We need 120 a year of the plate that joins the two tiers of a drone's guard cage and carries its four lower motors. Work from the frame's centre, y aft, in mm.

- Posts above, M3, 6 across: (±15,-100), (±15,91), (±37.5,0), (±109.5,0), (±71.8,±136.2), (±137.5,±118.9), (±158,±52).
- Posts below, the same size: (±23,-100), (±22.5,92), (±30,0), (±101.5,0), (±80,±137.8), (±142.7,±113.1), (±158,±43.5).
- Motors hang at (±89.5,±70), on 16 or 19 M3 bases; each lifts with 15 N. Their propellers are 127 across and need open air.
- Board squares: 30.5 (M3) and 20 (M2) at y -10, 25.5 (M2) at y -70.
- Camera cheek pegs, 2.8: (±15,-93).
- Two 10 AWG leads pass near y 41, signal wires near y -41.

It must survive 0.1 m landings at 3.2 kg, outdoors. Laminates can't be cut here.

Forty posts meet at this plate, each with its own screw, so it gets forty plain 3.2 mm holes. Where two rim posts stand side by side, one long boss takes both.

Low mass and landing strength point to 7075-T6, 3 mm thick and milled. All holes go straight through and all pockets are cut from below, so the sheet needs no machining from its upper face. The pockets are 2.2 mm deep and leave a 0.8 mm skin, 1.2 mm walls and 1.8 mm ribs. Hubs, screw lands and the rims from the posts at (±80,±137.8) in to the deck stay solid.

Each bay is open to 131 mm for air. Its hub, 29 mm across, hangs on two 9 mm spokes and a 16 mm arm, wide enough to lay motor leads on. Four short slots take either motor base. The rear wire slot is 28 x 9 mm for the power leads, the front one 4 mm wide for signals, and small slots along the deck's sides take cable ties.

The part in CadQuery (millimetres):

```python
"""Middle plate."""

from math import atan2, cos, degrees, dist, radians, sin, sqrt
import cadquery as cq

PLATE = 3
HUB = (89.5, 70)
BAY_R, RIM = 65.5, 6
RING_R = BAY_R + RIM
POST_R = BAY_R + RIM / 2
RAIL_X = HUB[0] + POST_R
HUB_R, SPOKE, ARM, ARM_ANGLE = 14.5, 9, 16, 225
BOSS_R = 5
NOSE_Y, NOSE_R = -105, 26
TAIL_Y, TAIL_R = 95, 36
HUB_BLEND, RIM_BLEND, BOSS_BLEND, TIP_R = 9, 4, 4, 1.7
WEB_ROOT_R, DECK_ROOT_R, FORK_R = 9, 12, 5


def polar(r, angle, centre=HUB):
    return (centre[0] + r * cos(radians(angle)), centre[1] + r * sin(radians(angle)))


def both(points):
    """Points of the left side, with their twins on the right."""
    return [(s * x, y) for x, y in points for s in (1, -1)]


def four(points):
    """Points of the rear left bay, with their twins in the other three."""
    return both([(x, s * y) for x, y in points for s in (1, -1)])


def square(pitch, y):
    return both([(pitch / 2, y - pitch / 2), (pitch / 2, y + pitch / 2)])


UPPER_RIM = [polar(POST_R, 105), polar(POST_R, 45.5), (RAIL_X, 52)]
LOWER_RIM = [polar(POST_R, 98), polar(POST_R, 39), (RAIL_X, 43.5)]
CHEEK_POST, TAIL_POST, DECK_POST, FORK_POST = (15, -100), (15, 91), (37.5, 0), (109.5, 0)
NOSE_POST, BLOCK_POST = (23, CHEEK_POST[1]), (22.5, 92)
UPPER_POSTS = both([CHEEK_POST, TAIL_POST, DECK_POST, FORK_POST]) + four(UPPER_RIM)
FEET = four(LOWER_RIM[:1])
LOWER_POSTS = both([BLOCK_POST, NOSE_POST, (30, 0), (101.5, 0)]) + four(LOWER_RIM[1:]) + FEET
M3_CLEAR = 3.2
M2_CLEAR = 2.2
MOTOR_PITCHES, MOTOR_RELIEF = (16, 19), 6  # standard 16 x 16 and 19 x 19 motor bases, M3, measured across opposite holes
STACK_PITCH, VIDEO_PITCH, MINI_PITCH = 30.5, 25.5, 20  # standard flight board squares
TOP_STACKS_Y, TOP_VIDEO_Y = (-60, -10, 60), (-70, 70)  # the board squares of the top deck, from which this plate takes its own
MIDDLE_STACKS_Y, MIDDLE_VIDEO_Y = TOP_STACKS_Y[1:2], TOP_VIDEO_Y[:1]  # under the top deck's holes, which pass the key
TIE_SLOT = (1.6, 7)
WIRE_SLOT, WIRE_SLOT_Y, SIGNAL_SLOT = 28, 41, 4
POWER_SLOT = 9  # passes two 10 AWG leads or an XT60 plug to the upper speed controller
MIDDLE_TIE_SLOTS = four([(20, y) for y in (49, 70)])
REAR_TRUSS = (69, 14.5)
TRUSS_APEX, TRUSS_R = 4, 1.6
SKIN, WALL, RIB, POCKET_R = 0.8, 1.2, 1.8, 1.6
POCKET = PLATE - SKIN
LAND, LEAST_POCKET = 2.2, 7  # left round each hole; no shorter pocket is cut
SPINE_X = VIDEO_PITCH / 2  # two ribs run fore and aft under the board holes
WAIST_RIBS = [(-MINI_PITCH, 52), (0, DECK_POST[0]), (MINI_PITCH, 52)]  # across the deck: y, and how far to each side
LANDING_ARC = (92, 68)
SPOKE_END_R = 13
RAIL_END_R = 10
NOSE_PAD_R = 15
TAIL_PAD_R = 10
FORK_PAD_R = 8
LUG_REACH = 7
CHEEK_PEGS = both([(CHEEK_POST[0], CHEEK_POST[1] + LUG_REACH)])
TOUCH = 0.1  # margin in picking corners and edges


def prism(wire, height=PLATE):
    return cq.Solid.extrudeLinear(wire, [], cq.Vector(0, 0, height))


def rounded(body, radius, picked):
    """Rounds the upright edges of a body that stand on the picked corners."""
    solids = []
    for face in body.faces("<Z").vals():
        wire = face.outerWire()
        own = [v for v in wire.Vertices() if any((v.Center() - p).Length < 1e-4 for p in picked)]
        solids.append(prism(wire.fillet2D(radius, own) if own else wire))
    return cq.Workplane(obj=cq.Compound.makeCompound(solids))


def blend(body, radius, place):
    """Rounds the corner of the body that is nearest to the place."""
    found = [v.Center() for v in body.faces("<Z").vertices().vals()]
    return rounded(body, radius, [min(found, key=lambda c: (c - cq.Vector(*place)).Length)])


def corners(body, near, within):
    """The sharp corners of the body that lie within a distance of any of the points."""
    found = []
    edges = body.faces("<Z").edges().vals()
    for vertex in body.faces("<Z").vertices().vals():
        corner = vertex.Center()
        if any((corner - cq.Vector(*p)).Length < within for p in near):
            ways = [e.tangentAt(t) for e in edges for t in (0, 1) if (e.positionAt(t) - corner).Length < 1e-4]
            if ways[0].cross(ways[1]).Length > 0.02:
                found.append(corner)
    return found


def slot_between(a, b, width):
    """A round-ended bar whose ends are centred on two points."""
    return (
        cq.Workplane()
        .pushPoints([((a[0] + b[0]) / 2, (a[1] + b[1]) / 2)])
        .slot2D(dist(a, b) + width, width, degrees(atan2(b[1] - a[1], b[0] - a[0])))
        .extrude(PLATE)
    )


def quarter_outline(end_y, end_r, tiers):
    """A quarter of a plate before its windows are cut."""
    quarter = (
        cq.Workplane()
        .pushPoints([HUB])
        .circle(RING_R)
        .extrude(PLATE)
        .union(cq.Workplane().box(HUB[0] + RING_R, HUB[1], PLATE, centered=False))
        .union(cq.Workplane().box(HUB[0], end_y, PLATE, centered=False))
        .intersect(cq.Workplane().box(4 * RING_R, 4 * RING_R, PLATE, centered=False))
    )
    quarter = blend(quarter, end_r, (HUB[0] - sqrt(RING_R**2 - (end_y - HUB[1]) ** 2), end_y))
    # a staggered pair of rim posts shares a long boss
    for upper, lower in zip(*tiers):
        quarter = quarter.union(slot_between(upper, lower, 2 * BOSS_R))
    return rounded(quarter, BOSS_BLEND, corners(quarter, sum(tiers, []), BOSS_R + TOUCH))


def fork_window():
    """The opening between two rings and the side rail."""
    window = (
        cq.Workplane()
        .box(BAY_R, 2 * HUB[1], PLATE, centered=(False, True, False))
        .translate((HUB[0], 0, 0))
        .cut(cq.Workplane().pushPoints([HUB]).circle(RING_R).extrude(PLATE))
        .cut(cq.Workplane().pushPoints([(HUB[0], -HUB[1])]).circle(RING_R).extrude(PLATE))
    )
    window = blend(window, FORK_R, (HUB[0], 0))
    return rounded(window, TIP_R, corners(window, [(RAIL_X, HUB[1]), (RAIL_X, -HUB[1])], HUB[1] / 2))


def hub_bar(angle, length, width):
    """A bar that runs out from the hub."""
    return (
        cq.Workplane()
        .box(length, width, PLATE, centered=(False, True, False))
        .rotate((0, 0, 0), (0, 0, 1), angle)
        .translate((HUB[0], HUB[1], 0))
    )


def motor_bay(tiers):
    """The three windows round a motor hub."""
    spokes = UPPER_RIM[::2]
    bay = (
        cq.Workplane()
        .pushPoints([HUB])
        .circle(BAY_R)
        .extrude(PLATE)
        .union(cq.Workplane().box(BAY_R, BAY_R, PLATE, centered=False).translate((HUB[0] - BAY_R, HUB[1] - BAY_R, 0)))
        .cut(cq.Workplane().pushPoints([HUB]).circle(HUB_R).extrude(PLATE))
    )
    for x, y in spokes:
        bay = bay.cut(hub_bar(degrees(atan2(y - HUB[1], x - HUB[0])), RING_R, SPOKE))
    bay = bay.cut(hub_bar(ARM_ANGLE, 2 * RING_R, ARM))
    bay = blend(bay, WEB_ROOT_R, (HUB[0] - BAY_R + ARM, 0))
    bay = blend(bay, DECK_ROOT_R, (0, ARM))
    bay = rounded(bay, HUB_BLEND, corners(bay, [HUB], HUB_R + TOUCH))
    bay = rounded(bay, RIM_BLEND, corners(bay, spokes, SPOKE))
    posts = [tier[1] for tier in tiers]
    bay = bay.cut(slot_between(*posts, 2 * BOSS_R))
    return rounded(bay, BOSS_BLEND, corners(bay, posts, BOSS_R + TOUCH))


def whole_plate(tail, nose, windows, fork):
    """Joins the quarters of a plate and mirrors them about the craft's centre line."""
    half = nose.cut(windows).mirror("XZ").union(tail).cut(windows).cut(fork)
    return half.union(half.mirror("YZ"))


def motor_mounts():
    """Shaft relief and four slots at each hub."""
    near, far = (pitch / 2 for pitch in MOTOR_PITCHES)
    hubs, r = four([HUB]), (near + far) / 2
    return (
        cq.Workplane()
        .pushPoints(hubs)
        .circle(MOTOR_RELIEF / 2)
        .pushPoints([(x + s * r, y) for x, y in hubs for s in (1, -1)])
        .slot2D(far - near + M3_CLEAR, M3_CLEAR)
        .pushPoints([(x, y + s * r) for x, y in hubs for s in (1, -1)])
        .slot2D(far - near + M3_CLEAR, M3_CLEAR, 90)
        .extrude(PLATE)
    )


def slots(places, width, length):
    """Round-ended slots that run fore and aft."""
    return cq.Workplane().pushPoints(places).slot2D(length, width, 90).extrude(PLATE)


def truss_window(y, reach):
    """A triangle behind (0, y)."""
    half = reach - TRUSS_APEX
    return (
        cq.Workplane()
        .polyline([(0, y + TRUSS_APEX), (half, y + reach), (-half, y + reach)])
        .close()
        .extrude(PLATE)
        .edges("|Z")
        .fillet(TRUSS_R)
    )


def drill(places, d):
    """Through holes."""
    return cq.Workplane().pushPoints(places).circle(d / 2).extrude(PLATE)


def board_holes(stacks_y, video_y):
    """The M3 and the M2 holes of a deck's board patterns."""
    m3 = [p for y in stacks_y for p in square(STACK_PITCH, y)]
    m2 = [p for y in stacks_y for p in square(MINI_PITCH, y)] + [p for y in video_y for p in square(VIDEO_PITCH, y)]
    return m3, m2


def solid_rim(start, sweep):
    """The same arc of all four rims, with room for a pocket's corner beside it."""
    half, end = RIM / 2 + POCKET_R, start + sweep
    middle = start + sweep / 2
    rim = (
        cq.Workplane()
        .moveTo(*polar(POST_R + half, start))
        .threePointArc(polar(POST_R + half, middle), polar(POST_R + half, end))
        .threePointArc(polar(half, end + 90, polar(POST_R, end)), polar(POST_R - half, end))
        .threePointArc(polar(POST_R - half, middle), polar(POST_R - half, start))
        .threePointArc(polar(half, start - 90, polar(POST_R, start)), polar(POST_R + half, start))
        .close()
        .extrude(PLATE)
    )
    rim = rim.union(rim.mirror("XZ"))
    return rim.union(rim.mirror("YZ"))


def grown(outline, by):
    """A closed outline of straights and arcs, moved out all round; its corners come out round."""
    edges, run, path = list(outline), [], []
    first, second = edges[0], edges[1]
    onto_second = min((first.endPoint() - p).Length for p in (second.startPoint(), second.endPoint())) < 1e-4
    at = first.startPoint() if onto_second else first.endPoint()
    for edge in edges:
        forward = (edge.startPoint() - at).Length < (edge.endPoint() - at).Length
        steps, sign = ((0, 0.5, 1), 1) if forward else ((1, 0.5, 0), -1)
        run.append((edge.geomType(), [edge.positionAt(t) for t in steps], [edge.tangentAt(t) * sign for t in steps]))
        at = run[-1][1][2]
    points = [p for _, places, _ in run for p in places[:2]]
    side = by if sum(a.cross(b).z for a, b in zip(points, points[1:] + points[:1])) > 0 else -by

    def beside(point, heading):
        return point + heading.normalized().cross(cq.Vector(0, 0, side))

    for (kind, places, headings), (_, next_places, next_headings) in zip(run, run[1:] + run[:1]):
        start, middle, end = (beside(p, h) for p, h in zip(places, headings))
        onward = beside(next_places[0], next_headings[0])
        corner = (end - onward).Length > TOUCH / 10
        end = end if corner else onward
        path.append(cq.Edge.makeLine(start, end) if kind == "LINE" else cq.Edge.makeThreePointArc(start, middle, end))
        if corner:
            path.append(cq.Edge.makeThreePointArc(end, beside(places[2], headings[2] + next_headings[0]), onward))
    return cq.Wire.assembleEdges(path)


def pockets(underside):
    """All of a plate's underside but its walls, ribs, lands and pads, and the parts of its rim that take landings and knocks.
    What stays is drawn POCKET_R too large, and the pockets are grown by as much, which rounds their corners."""
    pads = [(four([HUB]), HUB_R), (four(UPPER_RIM[:1]), SPOKE_END_R), (four(UPPER_RIM[2:]), RAIL_END_R),
            (both([NOSE_POST]), NOSE_PAD_R), (both([BLOCK_POST]), TAIL_PAD_R), (both([FORK_POST]), FORK_PAD_R)]
    inner = underside.innerWires()
    holes = [wire.Edges()[0] for wire in inner if len(wire.Edges()) == 1]
    lands = [(cq.Vector(*p), r) for places, r in pads for p in places]
    lands += [(hole.arcCenter(), hole.radius() + LAND) for hole in holes]
    walls = [prism(grown(wire, WALL + POCKET_R)) for wire in inner if len(wire.Edges()) > 1]
    rib = RIB + 2 * POCKET_R
    spines = cq.Workplane().pushPoints(both([(SPINE_X, 0)])).rect(rib, 4 * RING_R).extrude(PLATE)
    ribs = [slot_between((-reach, y), (reach, y), rib).val() for y, reach in WAIST_RIBS]

    field = prism(grown(underside.outerWire(), -WALL - POCKET_R))
    field = field.cut(*walls, *solid_rim(*LANDING_ARC).solids().vals()).clean()
    field = field.cut(*[cq.Solid.makeCylinder(r + POCKET_R, PLATE, place) for place, r in lands]).clean()
    field = field.cut(*spines.solids().vals(), *ribs).clean()
    solids = [
        prism(grown(face.outerWire(), POCKET_R), POCKET)
        for face in cq.Workplane(obj=field).faces("<Z").vals()
        if face.BoundingBox().DiagonalLength + 2 * POCKET_R > LEAST_POCKET
    ]
    return cq.Workplane(obj=cq.Compound.makeCompound(solids))


def lower_outline():
    tiers = [UPPER_RIM, LOWER_RIM]
    return whole_plate(quarter_outline(TAIL_Y, TAIL_R, tiers), quarter_outline(-NOSE_Y, NOSE_R, tiers), motor_bay(tiers), fork_window())


def wire_slots():
    return (
        cq.Workplane()
        .pushPoints([(0, -WIRE_SLOT_Y)])
        .slot2D(WIRE_SLOT, SIGNAL_SLOT)
        .pushPoints([(0, WIRE_SLOT_Y)])
        .slot2D(WIRE_SLOT, POWER_SLOT)
        .extrude(PLATE)
    )


def make_middle_plate():
    m3, m2 = board_holes(MIDDLE_STACKS_Y, MIDDLE_VIDEO_Y)
    plate = (
        lower_outline()
        .cut(motor_mounts())
        .cut(wire_slots())
        .cut(slots(MIDDLE_TIE_SLOTS, *TIE_SLOT))
        .cut(truss_window(*REAR_TRUSS))
        .cut(drill(UPPER_POSTS + LOWER_POSTS + CHEEK_PEGS + m3, M3_CLEAR))
        .cut(drill(m2, M2_CLEAR))
    )
    return plate.cut(pockets(plate.faces("<Z").val()))


result = make_middle_plate()
```
